We need a housing for the worm gear that tilts a welding table, 60 a year. Its datum is the joint face with the shaft's barrel, on the wheel's axis.

The barrel enters with a spigot of 137.88 mm, 8 long, and has a 218 mm flange with eight M10 threads on a 158 mm circle. The wheel is 343.5 mm across and 28 wide, with its middle 52 mm behind the datum. The worm, 70 mm across, crosses it at a centre distance of 195 mm. It runs in two bearings of 72 mm outside diameter, whose cups must slide for setting. End pieces with 72 mm spigots close the worm's room at 105 mm above and 150 mm below the wheel's axis, each with four M8 screws on an 88 mm circle. The upper one has a flat 41 mm from the worm's axis, on the wheel's side; the lower one is 166 mm across and carries the gearmotor. A flat 372 mm cover closes the rear at 104 mm, with eight M5 screws and two 4 mm pins on a 359 mm circle.

The worm pushes along its axis with 8.2 kN, and 16.3 kN when the motor trips. The case is packed with grease that has to be renewed.

A drum crossed by a tube, with an opening where they meet, is slow to weld and would warp. Cast iron, poured in sand, gives it in one piece, stiff and easy to bore, and a pattern suits 60 a year.

The mould parts on the worm's plane, half-way through the 104 mm depth, so both halves draw with 1.5 degrees of draft. A core forms the inside, 342 mm across. It is then bored to 348 mm in line with the barrel's seat, from the rear to 8 mm past the wheel, and clears the wheel by 2.25 mm all round. Left as cast, that gap would be too little: a sand-cast wall can lie 2 to 3 mm out, and the wheel would rub. The drum's wall is 12 mm at the parting plane and its front wall 10, thickened to a 16 mm boss under the barrel's screws.

The worm housing is 96 mm across, with 104 mm heads that are flush with the drum, so the casting lies flat for milling. A 52 mm window lets the wheel in. The two worm seats are finished in line at 72.02 mm, so the cups slide. Grease enters at nipples, old grease leaves at an M20 x 1.5 drain, and a threaded hole takes a vent valve.

The part in FreeCAD (millimetres):

```python
"""Gear case. The origin is the datum, on the wheel's axis; z points to the barrel, y up along the worm, and x to the worm."""

import math
import FreeCAD as App
import Part
from FreeCAD import Vector


def sin(degrees):
    return math.sin(math.radians(degrees))


def cos(degrees):
    return math.cos(math.radians(degrees))


def tan(degrees):
    return math.tan(math.radians(degrees))


def bolt_circle(count, diameter, first=0, centre=(0, 0)):
    angles = [first + 360 * k / count for k in range(count)]
    return [(centre[0] + diameter / 2 * cos(a), centre[1] + diameter / 2 * sin(a)) for a in angles]


UP = Vector(0, 0, 1)
DOWN = Vector(0, 0, -1)
FRONT = Vector(-1, 0, 0)
LEFT = Vector(0, 1, 0)
PITCH = {3: 0.5, 4: 0.7, 5: 0.8, 6: 1, 8: 1.25, 10: 1.5, 12: 1.75, 16: 2, 20: 1.5}  # M20 is the drain's fine thread
TAP_DRILL = {3: 2.5, 4: 3.3, 5: 4.2, 6: 5, 8: 6.8, 10: 8.5, 12: 10.2, 16: 14, 20: 18.5}
CLEAR = {3: 3.4, 4: 4.5, 5: 5.5, 6: 6.6, 8: 9, 10: 11, 12: 13.5, 16: 17.5}
SLIP = 0.02


def holes(spots, z, d, depth, blind=False, side=1, plane=App.Placement()):
    """The solids to cut for a hole pattern; side tells which way along the plane's normal the mouths look."""
    inward = plane.Rotation.multVec(Vector(0, 0, -side))
    tools = []
    for x, y in spots:
        mouth = plane.multVec(Vector(x, y, z))
        tools.append(Part.makeCylinder(d / 2, depth, mouth, inward))
        if blind:
            core = TAP_DRILL[d] / 2
            drilled_depth = depth + 2 * PITCH[d]
            tools.append(Part.makeCylinder(core, drilled_depth, mouth, inward))
            tools.append(Part.makeCone(core, 0, core / tan(70), mouth + inward * drilled_depth, inward))
    return tools


def turned(points, origin, axis, fillets=None):
    """Revolves a closed profile; fillets gives the radius at a corner by the corner's index."""
    fillets = fillets or {}
    corners = []
    for i, p in enumerate(points):
        if i not in fillets:
            corners.append((p, None, p))
            continue
        radius = fillets[i]
        u = (points[i - 1] - p).normalize()
        v = (points[(i + 1) % len(points)] - p).normalize()
        half = u.getAngle(v) / 2
        middle = (u + v).normalize()
        start, end = p + u * (radius / math.tan(half)), p + v * (radius / math.tan(half))
        corners.append((start, p + middle * (radius / math.sin(half) - radius), end))
    edges = []
    for i, (start, middle, end) in enumerate(corners):
        if middle is not None:
            edges.append(Part.Arc(start, middle, end).toShape())
        edges.append(Part.LineSegment(end, corners[(i + 1) % len(corners)][0]).toShape())
    return Part.Face(Part.Wire(edges)).revolve(origin, axis, 360)


WORM_BEARING_OD = 72  # 30207
BARREL_FLANGE_D = 218
CASE_SPIGOT_D = 138
CASE_SPOTS = bolt_circle(8, 158, 22.5)
CASE_D, CASE_DEPTH, CASE_FRONT, CASE_EDGE = 372, 104, -2, 10
CASE_INSIDE_D, CASE_WALL, CASE_BOSS_D, CASE_BOSS_T = 348, 10, 214, 16
CASE_BORE_DEPTH = 74  # from the cover's face to 8 past the wheel; beyond that the inside stays as cast
DRAFT, STOCK = 1.5, 3
WORM_X, WORM_Z = 195, -CASE_DEPTH / 2
WORM_PLANE = App.Placement(Vector(WORM_X, 0, WORM_Z), App.Rotation(FRONT, UP, LEFT))  # z up the worm, x toward the wheel
HOUSING_D, HOUSING_TOP, HOUSING_FOOT = 96, 105, -150
HOUSING_HEAD_D, HOUSING_HEAD_H = CASE_DEPTH, 20  # flush with the drum, so that the casting lies flat on the mill
TUNNEL_D, WORM_SEAT_DEPTH = 78, 32
MESH_WINDOW_W, MESH_WINDOW_FROM, MESH_WINDOW_TO = 52, -92, 78
WORM_SEAT_D = WORM_BEARING_OD + SLIP
CAP_SPOTS = bolt_circle(4, 88, 45)
COVER_CIRCLE = 359
PIN_D = 4
COVER_SPOTS = bolt_circle(8, COVER_CIRCLE, 22.5)
PIN_SPOTS = [(COVER_CIRCLE / 2 * cos(a), COVER_CIRCLE / 2 * sin(a)) for a in (90, 225)]  # they centre the cover and its seal
CASE_HOLES = holes(CASE_SPOTS, 0, CLEAR[10], CASE_BOSS_T + STOCK)
CASE_SEATS = holes(CASE_SPOTS, -CASE_BOSS_T - STOCK, 18, STOCK, side=-1)
COVER_TAPS = holes(COVER_SPOTS, -CASE_DEPTH, 5, 12, blind=True, side=-1)
CASE_PIN_HOLES = holes(PIN_SPOTS, -CASE_DEPTH, PIN_D, 11, side=-1)
CAP_TAPS = holes(CAP_SPOTS, HOUSING_TOP, 8, 16, blind=True, plane=WORM_PLANE)
FOOT_TAPS = holes(CAP_SPOTS, HOUSING_FOOT, 8, 16, blind=True, side=-1, plane=WORM_PLANE)
NIPPLE_SPOTS = bolt_circle(2, 280)  # the second is the valve's
CASE_NIPPLE = holes(NIPPLE_SPOTS, CASE_FRONT - 1.5, 6, CASE_WALL - 1.5)
CASE_NIPPLE_SEAT = holes(NIPPLE_SPOTS, CASE_FRONT, 14, 1.5)
DRAIN_SPOTS = [(80, -132)]
DRAIN_TAP = holes(DRAIN_SPOTS, CASE_FRONT - 1.5, 20, CASE_WALL - 1.5)
DRAIN_SEAT = holes(DRAIN_SPOTS, CASE_FRONT, 26, 1.5)
WORM_NIPPLE_SPOTS = [(WORM_X + 2, -10)]
WORM_NIPPLE = holes(WORM_NIPPLE_SPOTS, WORM_Z - HOUSING_D / 2 + 1.5, 6, 9, side=-1)
WORM_NIPPLE_SEAT = holes(WORM_NIPPLE_SPOTS, WORM_Z - HOUSING_D / 2, 14, 1.5, side=-1)
CAP_FLAT = 41
ADAPTER_D = 166


def case_casting():
    """The outside of the gear case as cast, with its machining stock. It parts on the worm's plane."""
    r, lean = CASE_D / 2, tan(DRAFT)
    rear, front = -CASE_DEPTH - STOCK, (r - (CASE_FRONT - WORM_Z) * lean, CASE_FRONT)
    top, foot = HOUSING_TOP + STOCK, HOUSING_FOOT - STOCK
    drum = [(0, rear), (r + (rear - WORM_Z) * lean, rear), (r, WORM_Z), front, (BARREL_FLANGE_D / 2 + 3, CASE_FRONT),
            (BARREL_FLANGE_D / 2, STOCK), (0, STOCK)]
    drum = turned([Vector(x, 0, z) for x, z in drum], Vector(0, 0, 0), UP, {3: CASE_EDGE, 4: 4})
    # worm housing, with a collar at each end
    low, high, collar = HOUSING_FOOT + HOUSING_HEAD_H, HOUSING_TOP - HOUSING_HEAD_H, HOUSING_HEAD_D / 2
    housing = [(0, foot - 1), (collar, foot + 1), (collar, low), (HOUSING_D / 2, low + 8), (HOUSING_D / 2, high - 8),
               (collar, high), (collar, top - 1), (0, top + 1)]
    housing = turned([Vector(WORM_X + x, y, WORM_Z) for x, y in housing], WORM_PLANE.Base, LEFT)
    return drum.fuse(housing).removeSplitter()


def case_core(prints=0):
    """The room inside the gear case as cast; prints lengthens it beyond each opening."""
    rough, inside, wall = WORM_BEARING_OD - 2 * STOCK, CASE_INSIDE_D / 2 - STOCK, CASE_FRONT - CASE_WALL
    top, foot = HOUSING_TOP - WORM_SEAT_DEPTH, HOUSING_FOOT + WORM_SEAT_DEPTH
    rear, front, ends = -CASE_DEPTH - STOCK - prints, STOCK + prints, 2 * STOCK + prints
    drum = [(0, rear), (inside, rear), (inside, wall), (CASE_BOSS_D / 2 + 10, wall), (CASE_BOSS_D / 2, -CASE_BOSS_T - STOCK + 1),
            (CASE_SPIGOT_D / 2 - STOCK, -CASE_BOSS_T - STOCK + 1), (CASE_SPIGOT_D / 2 - STOCK, front), (0, front)]
    drum = turned([Vector(x, 0, z) for x, z in drum], Vector(0, 0, 0), UP, {2: 5})
    tunnel = [(0, HOUSING_FOOT - ends), (rough / 2, HOUSING_FOOT - ends), (rough / 2, foot), (TUNNEL_D / 2, foot + 6),
              (TUNNEL_D / 2, top - 6), (rough / 2, top), (rough / 2, HOUSING_TOP + ends), (0, HOUSING_TOP + ends)]
    tunnel = turned([Vector(WORM_X + x, y, WORM_Z) for x, y in tunnel], WORM_PLANE.Base, LEFT)
    # where the wheel meets the worm
    window = Part.makeBox(TUNNEL_D, MESH_WINDOW_TO - MESH_WINDOW_FROM, MESH_WINDOW_W,
                          Vector(WORM_X - TUNNEL_D, MESH_WINDOW_FROM, WORM_Z - MESH_WINDOW_W / 2))
    return drum.fuse(tunnel).fuse(window).removeSplitter()


rear_face = Vector(0, 0, -CASE_DEPTH)
cuts = [
    case_core(1),
    Part.makeCylinder(BARREL_FLANGE_D / 2 + 10, 2 * STOCK),  # pad for the barrel
    Part.makeCylinder(CASE_SPIGOT_D / 2, 2 * CASE_BOSS_T, Vector(0, 0, -2 * CASE_BOSS_T)),
    Part.makeCylinder(CASE_D / 2 + 2, 2 * STOCK, rear_face + DOWN * (2 * STOCK)),  # face for the cover
    Part.makeCylinder(CASE_INSIDE_D / 2, CASE_BORE_DEPTH, rear_face),  # bored, so that the wheel runs clear
]
for end, way, reach in ((HOUSING_TOP, 1, CAP_FLAT + 1), (HOUSING_FOOT, -1, HOUSING_HEAD_D / 2 + 2)):
    # faces and bearing seats of the worm housing
    cuts.append(Part.makeBox(ADAPTER_D, 4 * STOCK, ADAPTER_D,
                             Vector(WORM_X - reach, min(end, end + way * 4 * STOCK), WORM_Z - ADAPTER_D / 2)))
    cuts.append(Part.makeCylinder(WORM_SEAT_D / 2, WORM_SEAT_DEPTH + 4, Vector(WORM_X, end, WORM_Z), Vector(0, -way, 0)))
cuts += CASE_HOLES + CASE_SEATS + COVER_TAPS + CASE_PIN_HOLES + CAP_TAPS + FOOT_TAPS
cuts += CASE_NIPPLE_SEAT + CASE_NIPPLE + DRAIN_SEAT + DRAIN_TAP + WORM_NIPPLE_SEAT + WORM_NIPPLE

case = case_casting()
for tool in cuts:
    case = case.cut(tool)

result = case.removeSplitter()
Part.show(result)
```
